Rental fitters bolt a new tool, up to 2 kg, to this plate at every hire; it is the moving face of a pneumatic slide. With the plate's centre as datum, tools need four M5 threads on 52 × 16 mm and two 3 mm dowel holes at 10 mm to each side, and nothing may stand proud of the face. Behind it, an 8 mm piston rod ends at the centre and two 10 mm guide shafts end 21 mm to each side, with flats 8 mm across. Low-head M5 × 12 screws, heads 8.5 × 3.5 mm, hold all three and need 10 mm of thread in them. These ends must be able to shift 0.1 mm until their bearings have lined them up. End stops jerk the rod with up to 1.2 kN. The station leaves 35 mm of height, and 3,000 are needed a year.

Threads that take a new tool at every hire wear out quickly in aluminium, so the plate is mild steel, milled from flat bar and blackened. Its 62 × 26 mm outline puts 5 mm between the tool holes' centres and each edge.

The 8 mm thickness adds up from the screws. Counterbores 4.5 mm deep sink the heads 1 mm below the face, recesses behind take 1.5 mm, and the 2 mm left between them gives each screw its 10 mm of thread.

The rod's recess is round, 8.2 mm. The shafts' pockets are 10.2 × 8.2 mm, so the flats can't turn while the screws are tightened, yet all three ends can shift.

In a hard stop the plate bends across its centre counterbore: 600 N × 26 mm / 171 mm³ = 91 N/mm², well under the steel's 235.

CAD program (CadQuery, mm):

```python
"""Tool plate. The tool face is z = 0; the plate lies below it, with its length along x."""

import cadquery as cq

SHAFT_PITCH = 42
EDGE_BREAK = 0.3
M5 = 5
M5_CLEAR = 5.5
THREAD_MOUTH = 5.4  # countersink of every tapped hole
DOWEL_D = 3
PLATE_W = 62
PLATE_H = 26
PLATE_T = 8
PLATE_R = 1
TOOL_PITCH_Y, TOOL_PITCH_Z, TOOL_DOWEL_PITCH = 52, 16, 20
COUNTERBORE_D, COUNTERBORE_DEPTH = 10, 4.5
RECESS_DEPTH, RECESS_PLAY = 1.5, 0.2  # rod and shafts float until the bushings have lined them up
RECESS_R = 2  # corners of the pockets that key the shafts by their flats
SHAFT_D = 10
SHAFT_FLATS = 8
ROD_D = 8

front = cq.Plane.XY()
back = cq.Plane(origin=(0, 0, -PLATE_T), xDir=(1, 0, 0), normal=(0, 0, -1))

plate = (
    cq.Workplane(front)
    .rect(PLATE_W, PLATE_H)
    .extrude(-PLATE_T)
    .edges("|Z")
    .fillet(PLATE_R)
    .copyWorkplane(cq.Workplane(front))
    .rarray(SHAFT_PITCH / 2, 1, 3, 1)
    .cboreHole(M5_CLEAR, COUNTERBORE_D, COUNTERBORE_DEPTH)
    .faces(">Z")
    .edges(cq.selectors.RadiusNthSelector(-1))
    .chamfer(EDGE_BREAK)
)
for side in (front, back):
    plate = (
        plate.copyWorkplane(cq.Workplane(side))
        .rarray(TOOL_PITCH_Y, TOOL_PITCH_Z, 2, 2)
        .cskHole(M5, THREAD_MOUTH, 90, depth=PLATE_T / 2)
        .copyWorkplane(cq.Workplane(side))
        .rarray(TOOL_DOWEL_PITCH, 1, 2, 1)
        .cskHole(DOWEL_D, DOWEL_D + 2 * EDGE_BREAK, 90, depth=PLATE_T / 2)
    )

# A round recess for the rod, and pockets that key the shafts
plate = (
    plate.copyWorkplane(cq.Workplane(back))
    .circle((ROD_D + RECESS_PLAY) / 2)
    .cutBlind(-RECESS_DEPTH)
    .faces("<Z")
    .edges(cq.selectors.RadiusNthSelector(-1))
    .chamfer(EDGE_BREAK)
)
pockets = (
    cq.Workplane(back)
    .rarray(SHAFT_PITCH, 1, 2, 1)
    .rect(SHAFT_D + RECESS_PLAY, SHAFT_FLATS + RECESS_PLAY)
    .extrude(-RECESS_DEPTH)
    .edges("|Z")
    .fillet(RECESS_R)
)
plate = (
    plate.cut(pockets)
    .faces("<Z")
    .edges()
    .filter(
        lambda e: abs(abs(e.Center().x) - SHAFT_PITCH / 2) < SHAFT_D / 2 + RECESS_PLAY
        and abs(e.Center().y) < SHAFT_FLATS / 2 + RECESS_PLAY
    )
    .chamfer(EDGE_BREAK)
)

result = plate
```
